We need an inner lid that separates the potted coil of a current transformer from the cable above it. Take the ledge it rests on as z 0, centred on the housing.

The ledge is 0.5 mm wide. The housing's opening is 43.4 x 33.9 above it and 42.4 x 32.9 below, with corner radii of 3.5 and 3; its walls draw in downward at 1° a side. The cable, up to 24 mm, runs along y, centred at z 8.3, and rests on the housing's own walls in scallops of radius 12.2.

Two core legs, each 6.2 (x) by 13.5 (y), come up through the lid to z 2.3, with inner faces 28.5 apart. They must not be touched, and their ends must be easy to wipe.

The lid goes in while the potting is still liquid; its surface is at z -6.8. Solder joints of 5 mm diameter stand in it at x ±13.6, y -12.5, and leads run back from them at x ±12. The lid sees only handling loads, but must not lift out. V-0, 50,000 a year.

The potting is liquid when the lid arrives, so it can do the fastening. Four legs, 4 x 1.3 mm and 14.8 mm long, reach 8 mm into it and set there. They stand at x ±18.3, y ±11.5, clear of core, joints and leads. This needs no snaps or undercuts, so a plain two-plate mould makes it in polycarbonate V-0.

The deck is 1.2 mm thick and has 0.15 mm of play to the housing, which leaves 0.35 mm of bearing on the ledge. Its top is 1.1 mm below the core's ends, so a cloth reaches them.

The trough has a radius of 12.6 mm about the cable's centre. That is 0.4 mm more than the scallops, so the cable rests on the housing and not on the lid. Its wall is also 1.2 mm.

The windows for the core legs leave 0.5 mm round them and are open toward the ends, where no thin strip of deck would be worth moulding.

CAD program (CadQuery, mm):

```python
"""Saddle. The origin is in the plane of the deck's underside, which lies on the ledge.
Constants that end in _Z are heights above the bottom of the housing; the ledge is at SEAT_Z."""

import math
import cadquery as cq

WIDTH = 45.5
RIM_Z = 40.3
WINDOW_Z = 46.6
DRAFT, FINE_DRAFT = 1, 0.5
BASE_DEPTH = 36
BASE_CORNER = 4.5
BASE_WALL, RIM_WALL = 1.5, 1  # the step between them carries the saddle
SADDLE_Z, TROUGH_R = 39.5, 12.6
SADDLE_T, SADDLE_PLAY = 1.2, 0.15
LEG_X, LEG_Y, LEG_W, LEG_T, LEG_GRIP = 18.3, 11.5, 4, 1.3, 8  # legs that set in the resin
SEAT_Z = SADDLE_Z - SADDLE_T
CORE_GAP, CORE_DEPTH = 28.5, 13.5
CORE_BUILD = 6.2
POLE_PLAY = 0.5  # in the saddle
CORE_W = CORE_GAP + 2 * CORE_BUILD
RESIN_Z = 31.5


def slope(degrees):
    return math.tan(math.radians(degrees))


def down(z):
    """A workplane at height z that faces the floor."""
    return cq.Workplane(cq.Plane(origin=(0, 0, z), xDir=(1, 0, 0), normal=(0, 0, -1)))


def base_outline(z, inset):
    """Width, depth and corner radius of the base at height z, so far inside its skin."""
    inset += (RIM_Z - z) * slope(DRAFT)
    return WIDTH - 2 * inset, BASE_DEPTH - 2 * inset, BASE_CORNER - inset


def rounded_rect(width, depth, radius):
    return cq.Sketch().rect(width, depth).vertices().fillet(radius)


# The lip is rounded about the lower corner, where the trough meets the deck
axis_z = WINDOW_Z - SEAT_Z
outer_r = TROUGH_R + SADDLE_T
lip_x = math.sqrt(outer_r**2 - axis_z**2)
inner_x = lip_x * TROUGH_R / outer_r
inner_z = axis_z * SADDLE_T / outer_r

saddle = (
    cq.Workplane("XZ")
    .moveTo(-WIDTH / 2, 0)
    .lineTo(-lip_x, 0)
    .threePointArc((0, axis_z - outer_r), (lip_x, 0))
    .lineTo(WIDTH / 2, 0)
    .lineTo(WIDTH / 2, SADDLE_T)
    .lineTo(lip_x, SADDLE_T)
    .tangentArcPoint((inner_x, inner_z), relative=False)
    .threePointArc((0, axis_z - TROUGH_R), (-inner_x, inner_z))
    .tangentArcPoint((-lip_x, SADDLE_T), relative=False)
    .lineTo(-WIDTH / 2, SADDLE_T)
    .close()
    .extrude(BASE_DEPTH / 2, both=True)
)

# The deck lies on the step of the base, the trough hangs between its walls
deck_space = (
    cq.Workplane("XY")
    .placeSketch(rounded_rect(*base_outline(SEAT_Z, RIM_WALL + SADDLE_PLAY)))
    .extrude(SADDLE_T)
)
trough_space = (
    down(0)
    .placeSketch(rounded_rect(*base_outline(SEAT_Z, BASE_WALL + SADDLE_PLAY)))
    .extrude(TROUGH_R, taper=DRAFT)
)
saddle = saddle.intersect(deck_space.union(trough_space))

# Pole windows, open toward the ends
windows = (
    cq.Sketch()
    .rarray(CORE_W, 1, 2, 1)
    .rect(2 * (CORE_BUILD + POLE_PLAY), CORE_DEPTH + 2 * POLE_PLAY)
    .reset()
    .vertices()
    .fillet(POLE_PLAY)
)
saddle = saddle.cut(cq.Workplane("XY").placeSketch(windows).extrude(SADDLE_T))

# Legs that reach into the resin
legs = (
    down(0)
    .rarray(2 * LEG_X, 2 * LEG_Y, 2, 2)
    .rect(LEG_T, LEG_W)
    .extrude(SEAT_Z - RESIN_Z + LEG_GRIP, taper=FINE_DRAFT)
)
saddle = saddle.union(legs)

result = saddle
```
